The fan of a robot vacuum blows into a plastic hood, whose open side faces small holes in the outer shell. Something there should take the edge off the noise without choking the air.

Datum: the lower corner of the hood's open face, on the chassis.

- The face is 50.3 mm wide and 46 mm high.
- Its opening starts at the bottom and is 42 mm high. It is 43 mm wide below and 38 mm above.
- Just outside the face a chassis wall rises to 4 mm.
- The shell lies 5 mm from the face at the nearer end and nearly 8 mm at the middle; light contact does no harm.
- Warm, filtered air from a 25 W fan.
- 100,000 robots a year, one each.

Open-cell foam damps sound and still lets air through, so a pad of it goes over the hood's opening.

It is as wide as the face, 50.3 mm, which leaves edges to glue on either side of the opening. It is 5 mm thick, all that the nearer end allows. At the middle nearly 3 mm stays free, in which the air can spread to the holes.

The pad starts 5 mm up, because lower down it would stand on the chassis wall, and ends at the top at 46 mm. That covers about 1,500 mm² of the opening. The strip at the foot stays open and lets some sound past; the noise is to be tested.

A rectangle with 2 mm corners is cut from sheet on a steel-rule die.

CAD program (CadQuery, mm):

```python
"""Silencer. Open-cell foam between the hood and the holes in the shell.

It is drawn lying flat: from the datum, x runs along the hood's face, y up it and z out toward the shell.
"""

import math
import cadquery as cq

TAIL_Z = 20
TAIL_T = 3
TAIL_TOP = TAIL_Z + TAIL_T
HOOD_CORNERS = [(-46, 117), (-46, 155.5), (-91, 133), (-91, 117)]
HOOD_Z = 69

foam = (
    cq.Workplane("XY", origin=(0, 5, 0))
    .box(math.dist(*HOOD_CORNERS[1:3]), HOOD_Z - TAIL_TOP - 5, 5, centered=False)
    .edges("|Z")
    .fillet(2)
)

result = foam
```
